Motor, gearbox and controller of a stair-climbing truck sit in a box between two rails. The top is still open, and two cables must enter there.

Use the drive shaft's line as x = 0, rear positive, and the truck's middle as y = 0.

- Two side plates, 8 mm thick, end level at the top. Their upper edges have M4 threads at x = −55 and −25, on y = ±146.
- Front and rear covers, 1.5 mm thick, end at the same level. Their outer faces lie at x = −79.5 and 27.
- The rails' inner faces are at y = ±150. A cross tube, 25 mm in diameter, joins them over x = 0. Its underside is 12.5 mm above the side plates' upper edges.
- Cable glands with M16 threads stand at x = −24, at y = 78 and 108. Their lock nuts are 22 mm across flats.
- Rain falls on it; the cables tug lightly.
- It comes off for service. Yearly need: 1,000.

All four walls end at one level, so a flat sheet closes the box and needs no bending. I laser-cut it from 1.5 mm 5052, which resists weather.

It measures 106.5 × 299 mm. Front and rear it reaches the covers' outer faces and so caps their upper edges against rain. Across, it leaves 0.5 mm to each rail, enough to move it freely. It doesn't lift straight out, as the cross tube is 11 mm above it. For service, the front cover comes off first, so that the glands under the lid can pass; then the lid is raised a few millimetres and drawn out forward.

Four 4.5 mm holes take M4 screws into the side plates, with 0.5 mm of play for the plates' position. Two 16.2 mm holes take the glands. At 30 mm apart, their nuts, 25.4 mm over the corners, clear each other by 4.6 mm. The glands seal on a flat face and pass the cables' tug on to the sheet. At the inner gland, 10 N bends it about 1.3 mm between the side plates' screws, at some 15 N/mm², and it springs back, so the sheet needs no stiffening.

The model, in build123d:

```python
"""Box lid."""

from build123d import *

RAIL_W = 45
RAIL_Z = 172.5
RAIL_IN = RAIL_Z - RAIL_W / 2
PLATE_T = 8
BOX_FRONT = -78
BOX_R = 25.5
BOX_T = 1.5
BOX_SCREW_Z = RAIL_IN - PLATE_T / 2
BOX_W = 2 * RAIL_IN - 1
LID_SCREW_X = (-55, -25)
COVER_HOLE = 4.5
POWER_INLET, LEAD_INLET, GLAND_D = (-24, -78), (-24, -108), 16

with BuildPart() as lid:
    with BuildSketch():
        with Locations(((BOX_FRONT + BOX_R) / 2, 0)):
            RectangleRounded(BOX_R - BOX_FRONT + 2 * BOX_T, BOX_W, 1.5)
        with Locations(*[(x, s * BOX_SCREW_Z) for x in LID_SCREW_X for s in (-1, 1)]):
            Circle(COVER_HOLE / 2, mode=Mode.SUBTRACT)
        with Locations(*[(x, -z) for x, z in (POWER_INLET, LEAD_INLET)]):
            Circle(GLAND_D / 2 + 0.1, mode=Mode.SUBTRACT)
    extrude(amount=BOX_T)

result = lid.part
```
